This piece joins a track beam to an upright leg plate that holds one end of a track roller's axle. Heights are from the beam's centre line. The beam's side is flat from 46 mm above to 46 mm below it. The leg's inner face is parallel to the beam's side and 52 mm further out; the leg is 120 mm wide and its top edge is 51 mm down. The roller turns underneath: its top is 123 mm down and it reaches 33 mm out from the beam's side. At worst the leg brings 6.2 kN upward at 56 mm from the beam, and 3 kN sideways at axle height, 215 mm down. It works in mud and stones. We need 160 a year.

The load has to step outward and down in a short space, and the roller's drag also twists the joint. A closed section suits both, so I saw it from 120 × 40 × 4 mm hollow section in S355 and weld it at both ends.

The two mitres are parallel, 52 mm apart, and the section slopes at 58 degrees. The steep cut turns a 40 mm deep section into an end face 75 mm high, which gives long welds and fits the beam's flat side. It drops 83 mm on the way and passes the roller's corner with about 14 mm to spare. The 120 mm width matches the leg.

Upward and sideways loads add up to about 1.0 kN m at the beam. Square across the section, with its rounded corners, the modulus is 16,000 mm³, so the stress is about 62 MPa. Because the mitres are parallel, one piece turned round serves both sides of the beam.

CAD program (build123d, mm):

```python
"""Leg shoulder. A hollow section, mitred at both ends, that slopes down from the beam to a leg.

Drawn lying down: x runs down the slope from beam to leg, z along the beam. The origin is the piece's middle,
which sits 47 mm below the beam's centre line and 26 mm out from the beam's side.
"""

from build123d import *

CUT = Mode.SUBTRACT
FORK_W = 204
LEG_W = 120
SHOULDER_DEPTH = 40
SHOULDER_WALL = 4
SHOULDER_SLOPE = 58
BEAM_W = 100


def box_section(width, height, wall, radius, length):
    """Hollow section along x, about its middle."""
    with BuildPart() as piece:
        with BuildSketch(Plane.YZ):
            RectangleRounded(width, height, radius)
            RectangleRounded(width - 2 * wall, height - 2 * wall, radius - wall, mode=CUT)
        extrude(amount=length / 2, both=True)
    return piece.part


SHOULDER_RUN = (FORK_W - BEAM_W) / 2

with BuildPart() as shoulder:
    add(box_section(SHOULDER_DEPTH, LEG_W, SHOULDER_WALL, 2 * SHOULDER_WALL, 4 * SHOULDER_RUN))
    with Locations(Rot(0, 0, SHOULDER_SLOPE)):
        Box(SHOULDER_RUN, 4 * SHOULDER_RUN, 2 * LEG_W, mode=Mode.INTERSECT)

result = shoulder.part
```
